A delivery robot's load-bearing top, under a 3 mm plastic cover, must carry a 50 kg cabinet (490 N, possibly all on its middle). Measured as x/y in mm from the drive axle's middle, with y rearward, it fits inside a shell 354 wide from y −259 to a rear cover at 275, and rests on two cross ribs 66 wide at y −125 and 233, with a third, unsupported, under it at y 54. It takes locating pins (6 mm shoulder, 4.9 mm spigot) at ±170/−177 and 238, payload bosses with 14 mm spigots at ±145/−60 and 120, M4 cover screws at ±150/−235, −25 and 185, and two M4 rear-cover screws at x ±60, 16 below its top; a 72 mm socket well passes at −108/161, and a key must reach M6 screws at ±45/−125 and ±100/233. We make 400 a year.

The ribs carry across the robot, and the sheet spans lengthwise between the front and rear ones, which stand on uprights: 2 mm DC01, laser-cut, with 25 mm flanges folded down on all four sides to stiffen the edges. The rear flange also takes the rear cover's two clinch nuts.

The inner bend radius is only 1.5 mm. The bend then begins 173 mm from the centre, exactly where the shoulder of a pin at 170 mm ends, so every pin sits on flat metal.

Pin seats are drilled and reamed after bending, because folding would shift them and the cabinet locates on them. The 5 mm seats give the spigots 0.1 mm of play.

Eight windows of 72 × 90 mm lie clear of the ribs and save about 0.8 kg. Their R20 corners keep stress low. Holes of 14 mm let screw and key through to the uprights, and a 74 mm hole leaves 1 mm round the well.

The model, in FreeCAD:

```python
"""Deck."""

import math

import FreeCAD as App
import Part
from FreeCAD import Vector

LENGTH, WIDTH = 540, 360
FRONT = -262
REAR = FRONT + LENGTH
SIDE = WIDTH / 2
TOP_Z = 372
SKIN = 3
SHELL_PLAY = 0.5
IN_SIDE, IN_FRONT, IN_REAR = SIDE - SKIN, FRONT + SKIN, REAR - SKIN
PINS = [(x, y) for x in (170, -170) for y in (FRONT + 85, FRONT + 500)]
PIN_SEAT = 5
WELD_PLAY = 0.1
BOSS_SEAT = 14
DECK_T = 2
CLINCH = {4: (5.4, 7.9, 2), 6: (8.7, 11, 4)}  # self-clinching nuts: hole, body, height
FRAME_SIDE, FRAME_FRONT = IN_SIDE - SHELL_PLAY, IN_FRONT + SHELL_PLAY
FRONT_POST_X = 45
FRONT_POST_Y = -125
REAR_POST_X = 100
REAR_POST_Y = 233
POSTS = [(s * x, y) for x, y in ((FRONT_POST_X, FRONT_POST_Y), (REAR_POST_X, REAR_POST_Y)) for s in (1, -1)]
DECK_Z = TOP_Z - SKIN
DECK_FLANGE, DECK_R = 25, 1.5
DECK_WINDOW, DECK_WINDOWS = (72, 90), [(x, y) for x in (-84, 0, 84) for y in (-205, -36)] + [(0, 144), (84, 144)]
PAYLOAD_BOSSES = [(x, y) for x in (145, -145) for y in (-60, 120)]
TOP_SCREWS = [(x, y) for x in (150, -150) for y in (-235, -25, 185)]
DECK_REAR_SCREWS = [(x, DECK_Z - 16) for x in (60, -60)]
OUTLET_AT = (-108, 161)
WELL_D = 70
WELL_T = 1


def fold(axis, start, end, low, high, t, r):
    """A folded sheet that runs along x or y, with a flange down at low and at high."""
    def at(u, z):
        return Vector(start, u, z) if axis == "x" else Vector(u, start, z)

    def line(a, b):
        return Part.LineSegment(at(*a), at(*b)).toShape()

    def arc(a, b, c):
        return Part.Arc(at(*a), at(*b), at(*c)).toShape()

    outer = r + t
    left, right = low + outer, high - outer  # the centres of the bends
    k = math.sqrt(0.5)
    foot = -DECK_FLANGE
    section = Part.Wire([
        line((low, foot), (low, -outer)),
        arc((low, -outer), (left - k * outer, -outer + k * outer), (left, 0)),
        line((left, 0), (right, 0)),
        arc((right, 0), (right + k * outer, -outer + k * outer), (high, -outer)),
        line((high, -outer), (high, foot)),
        line((high, foot), (high - t, foot)),
        line((high - t, foot), (high - t, -outer)),
        arc((high - t, -outer), (right + k * r, -outer + k * r), (right, -t)),
        line((right, -t), (left, -t)),
        arc((left, -t), (left - k * r, -outer + k * r), (low + t, -outer)),
        line((low + t, -outer), (low + t, foot)),
        line((low + t, foot), (low, foot)),
    ])
    way = Vector(1, 0, 0) if axis == "x" else Vector(0, 1, 0)
    return Part.Face(section).extrude(way * (end - start))


def holes(places, d, depth):
    """Cutters for round holes that reach depth to each side of the top face."""
    return [Part.makeCylinder(d / 2, 2 * depth, Vector(x, y, -depth)) for x, y in places]


relief = DECK_T + DECK_R + 1
deck = fold("y", FRAME_FRONT + relief, IN_REAR - relief, -FRAME_SIDE, FRAME_SIDE, DECK_T, DECK_R)
deck = deck.fuse(fold("x", relief - FRAME_SIDE, FRAME_SIDE - relief, FRAME_FRONT, IN_REAR, DECK_T, DECK_R))
deck = deck.removeSplitter()

window = Part.makeBox(*DECK_WINDOW, 2 * DECK_T, Vector(-DECK_WINDOW[0] / 2, -DECK_WINDOW[1] / 2, -DECK_T))
window = window.makeFillet(20, [e for e in window.Edges if e.BoundBox.ZLength > DECK_T])
cutters = [window.translated(Vector(x, y, 0)) for x, y in DECK_WINDOWS]
cutters += holes(POSTS, 14, DECK_T)  # the way of screw and key
cutters += holes([OUTLET_AT], WELL_D + 2 * WELL_T + 2, DECK_T)
cutters += holes(PAYLOAD_BOSSES, BOSS_SEAT + 3 * WELD_PLAY, DECK_T)
cutters += holes(PINS, PIN_SEAT, DECK_T)
cutters += holes(TOP_SCREWS, CLINCH[4][0], DECK_T)
cutters += [Part.makeCylinder(CLINCH[4][0] / 2, 2 * DECK_T, Vector(x, IN_REAR - DECK_T, z - DECK_Z), Vector(0, 1, 0))
            for x, z in DECK_REAR_SCREWS]

result = deck.cut(cutters)
Part.show(result)
```
